Each of a battery's six cells breathes out through a nozzle, and must never breathe in. Design what closes it, at 1.8 million a year.

The nozzle is 8 mm across at its top, with a 5 mm bore and a 0.4 mm chamfer. It widens downwards by 1 degree a side and is 8.5 mm tall. A ring wall round it leaves a space 11.7 mm across. A fixed cover lies 2 mm above the nozzle's top, and may serve as a stop.

Gas with a trace of sulfuric acid must get out somewhere between 3.5 and 35 kPa. The valve then has to shut by itself, with no spring or adjustment, from -20 to 45 °C. It is fitted once, by a plain push from above.

The cheapest valve here is the closure itself: a rubber cup stretched over the nozzle. Gas lifts its wall and slips out beneath, and the stretch draws it shut again. EPDM withstands the acid and stays elastic at -20 °C.

The bore is 7.5 mm, so the 8 mm nozzle stretches it by 6.7%. With a soft grade of about 1.6 MPa modulus and a 0.8 mm wall, the opening pressure is 1.6 x 0.067 x 0.8 / 4 = 0.021 MPa, or 21 kPa. The nozzle's taper raises that to about 28 kPa at the cup's mouth. Hardness and size will spread these values, so they need a test.

The cup is 6 mm tall and covers the top 4.5 mm of the nozzle. Its top is 1.5 mm thick, which leaves 0.5 mm to the cover, so it can lift but not come off. It is compression moulded and parted at the mouth, which keeps flash off the sealing band.

The part in build123d (millimetres):

```python
"""Valve cap. A cup that is stretched over its nozzle; gas lifts the wall and escapes under it"""

from build123d import *

NOZZLE_D = 8
CAP_H = 6
CAP_WALL = 0.8
CAP_TOP = 1.5
CAP_R = 0.5
CAP_STRETCH = 0.5
UP = (Align.CENTER, Align.CENTER, Align.MIN)

bore = NOZZLE_D - CAP_STRETCH
with BuildPart() as cap:
    with Locations((0, 0, CAP_TOP - CAP_H)):
        Cylinder(bore / 2 + CAP_WALL, CAP_H, align=UP)
        Cylinder(bore / 2, CAP_H - CAP_TOP, align=UP, mode=Mode.SUBTRACT)
    fillet(cap.edges().group_by(Axis.Z)[-1], CAP_R)

result = cap.part
```
